Customers bolt their tools to this part, at the end of a six-axis robot arm. It sits on the last axis's reducer.

- Tool side: ISO 9409-1-31.5-4-M5. That means Ø40 h8 outside, a Ø20 H7 recess 6 mm deep, four M5 threads on Ø31.5 and a Ø5 H7 pin hole on the same circle.
- Reducer side: a flat Ø40 output with a Ø16 bore. It has M4 threads on Ø30 at 90°, 180° and 270° from the pin, and a Ø5 pin hole in line with the tool's.
- In that bore a small screw head, Ø5.7, spins at 5,400 rpm and stands 0.15 mm proud of the output's face. The hub under it, Ø11.5, spins with it and ends 1.5 mm inside the bore.
- The flange closes that bore, and must keep the reducer's grease in.
- Nothing may stand above the tool face when no tool is fitted, except the pin.
- Peak torque: 19 N·m. Shock load: 90 N.
- Tools are changed often; oil mist.
- 300 a year.

The threads wear with each tool change, so I turn the flange from C45 steel instead of aluminium, and nickel-plate it against rust.

The height of 10 mm adds up from the middle: 6 mm of standard recess, a 3 mm web, and a 1 mm pocket that keeps the spinning screw head 0.85 mm clear. A spigot of 15.97 mm, 1.5 long, centres the flange in the reducer. Its tip is level with the hub's end, so the pocket is 13 mm wide and leaves 0.75 mm all round the hub. Flange sealant on the face round the spigot keeps the grease in.

Three M4 screws hold it, with their heads sunk 4.2 mm so that they end 0.2 mm below the tool face. Their 7.5 mm counterbores leave 1.25 mm of wall to the recess and to the outside. A fourth would run into the pin hole.

One Ø5 dowel passes through flange, reducer and tool. Alone it would carry 19 / 0.01575 = 1.2 kN, or 61 MPa in shear. Since it enters the reducer's own hole, hole and spigot are placed within 0.02 mm.

The part in FreeCAD (millimetres):

```python
"""Tool flange. z is measured from the wrist's centre: the tool face looks down, at z = -66, and the reducer's output face is at z = -56."""

import math
import FreeCAD as App
import Part
from FreeCAD import Vector

CLEAR = {2.5: 2.9, 3: 3.4, 4: 4.5, 5: 5.5, 6: 6.6, 8: 9, 10: 11}  # through holes
FIT = 0.03
J6_OUT_BORE = 16
WAVE_HUB = 11.5
FLANGE_Z, FLANGE_H, FLANGE_D, FLANGE_PCD, FLANGE_RECESS = -56, 10, 40, 31.5, 20  # ISO 9409-1-31.5-4-M5


def polar(r, degrees):
    return (r * math.cos(math.radians(degrees)), r * math.sin(math.radians(degrees)))


def circle(pcd, count, first=0):
    return [polar(pcd / 2, first + 360 * k / count) for k in range(count)]


CENTRE = [(0, 0)]


def bores(spots, d, z, depth):
    """Cylinders that rise from z."""
    return [Part.makeCylinder(d / 2, depth, Vector(x, y, z)) for x, y in spots]


FLANGE_FACE = FLANGE_Z - FLANGE_H
FLANGE_HOLES, FLANGE_PIN, FLANGE_SCREWS, FLANGE_SEAT = circle(FLANGE_PCD, 4, 45), [(FLANGE_PCD / 2, 0)], circle(30, 4)[1:], FLANGE_FACE + 4.2

# (radius, z) corners, to be revolved about Z
lead = 0.4
rim = (FLANGE_D - 0.02) / 2  # ISO 9409-1: 40 h8, 20 H7 x 6
hub = (J6_OUT_BORE - FIT) / 2
recess = FLANGE_RECESS / 2
top = FLANGE_Z + 1.5
TOOL_FLANGE = [
    (rim - lead, FLANGE_FACE),
    (rim, FLANGE_FACE + lead),
    (rim, FLANGE_Z - lead),
    (rim - lead, FLANGE_Z),
    (hub, FLANGE_Z),
    (hub, top - lead),
    (hub - lead, top),
    (0, top),
    (0, FLANGE_FACE + 6),
    (recess, FLANGE_FACE + 6),
    (recess, FLANGE_FACE + 0.4),
    (recess + 0.4, FLANGE_FACE),
]

TOOL_FLANGE_CUTS = (
    bores(FLANGE_HOLES, 5, FLANGE_FACE, FLANGE_H + 2)  # tool
    + bores(FLANGE_PIN, 5, FLANGE_FACE, FLANGE_H + 1)  # pin
    + bores(FLANGE_SCREWS, 7.5, FLANGE_FACE, FLANGE_SEAT - FLANGE_FACE)  # heads
    + bores(FLANGE_SCREWS, CLEAR[4], FLANGE_SEAT, 7)  # screws
    + bores(CENTRE, WAVE_HUB + 1.5, FLANGE_Z - 1, 2.5)  # room for the wave generator's screw
)

points = [Vector(r, 0, z) for r, z in TOOL_FLANGE]
profile = Part.Face(Part.makePolygon(points + points[:1]))
flange = profile.revolve(Vector(0, 0, 0), Vector(0, 0, 1), 360)
for tool in TOOL_FLANGE_CUTS:
    flange = flange.cut(tool)

result = flange.removeSplitter()
Part.show(result)
```
